Behind a sheet-steel cover in the base of a robot lie the batteries of its encoders. The joint between the cover and the cast wall has to keep out dust and splashes (IP54), in a place where gear grease may reach it.

Datum: the middle of the window in the wall.

- Window: 130 mm wide, 46 high, corners of 10 mm radius. It must stay clear, because the battery board passes through it with the cover.
- Cover: flat, 2 mm thick, held by four M5 screws at ±78 mm across and ±24 mm in height.
- The wall is machined flat for 180 mm across, and ends 36 mm above the middle. Over its central 93 mm it ends at 34 mm, where the round seat of another seal cuts into its top.
- The cover comes off whenever a battery is changed, and goes back on the same seal.
- 300 needed a year.

Grease rules out natural rubber and suggests NBR. A flat ring cut from sheet needs no groove in the casting and no mould, and a knife plotter cuts it straight from the drawing.

It is soft closed-cell sponge, 3 mm thick, that needs no more than 0.1 MPa to squeeze it to 1.6 mm. Solid NBR is too stiff for a thin cover between screws that stand 156 mm apart. A 2 mm sheet of it, squeezed by 20% to the same 1.6 mm, pushes back with about 0.8 MPa, or 9 N on each millimetre of the 11 mm band above the window. Half the cover, a strip 71 mm high and 2 mm thick, would bow nearly 7 mm under that, and the sheet has only 0.4 mm to give. So the cover would stand off midway, and the joint would miss IP54. On the sponge, which pushes back with 1.1 N on each millimetre at most, the cover bows less than 0.9 mm, and of the 1.4 mm squeeze over 0.5 mm is left in the middle to keep the joint shut.

Sponge does not stop a screw, so each hole takes an M6 washer, 12 mm wide and 1.6 mm thick, round its M5 screw to set the gap. The holes are 11 mm wide, so that the sponge grips the washers and none drops out when the cover comes off. Such sponge often holds PVC, which gives off hydrogen chloride under a laser; hence the knife.

The inner edge follows the window exactly. Outside it measures 174 × 68 mm, which stays on the machined wall: level with its top over the central 93 mm, and 2 mm below it elsewhere.

The four holes lie beside the window, not above it. An unbroken band runs between the window and each hole, more than 9 mm wide, so water that creeps in along a screw still meets rubber. The screws also hold the ring in place while the cover goes on.

The model, in CadQuery, has the sponge at its free thickness:

```python
"""Cover gasket. It lies flat on z = 0; y is the height, and the middle of the window is at y = 90."""

import cadquery as cq


def corners(half_x, half_y, at=(0, 0)):
    return [(at[0] + i * half_x, at[1] + j * half_y) for i, j in ((-1, -1), (1, -1), (1, 1), (-1, 1))]


# soft NBR sponge, free; each hole grips a 12 mm washer that sets the gap
GASKET_THICK = 3
GASKET_HOLE = 11

WINDOW_WIDTH = 130
WINDOW_HEIGHT = 46
WINDOW_AT = 90
WINDOW_CORNER = 10

COVER_HOLES = corners(78, 24, (0, WINDOW_AT))

window = (
    cq.Workplane("XY")
    .center(0, WINDOW_AT)
    .rect(WINDOW_WIDTH, WINDOW_HEIGHT)
    .extrude(GASKET_THICK)
    .edges("|Z")
    .fillet(WINDOW_CORNER)
)

holes = cq.Workplane("XY").pushPoints(COVER_HOLES).circle(GASKET_HOLE / 2).extrude(GASKET_THICK)

gasket = (
    cq.Workplane("XY")
    .center(0, WINDOW_AT)
    .rect(WINDOW_WIDTH + 44, WINDOW_HEIGHT + 22)
    .extrude(GASKET_THICK)
    .edges("|Z")
    .fillet(6)
    .cut(window)
    .cut(holes)
)

result = gasket
```
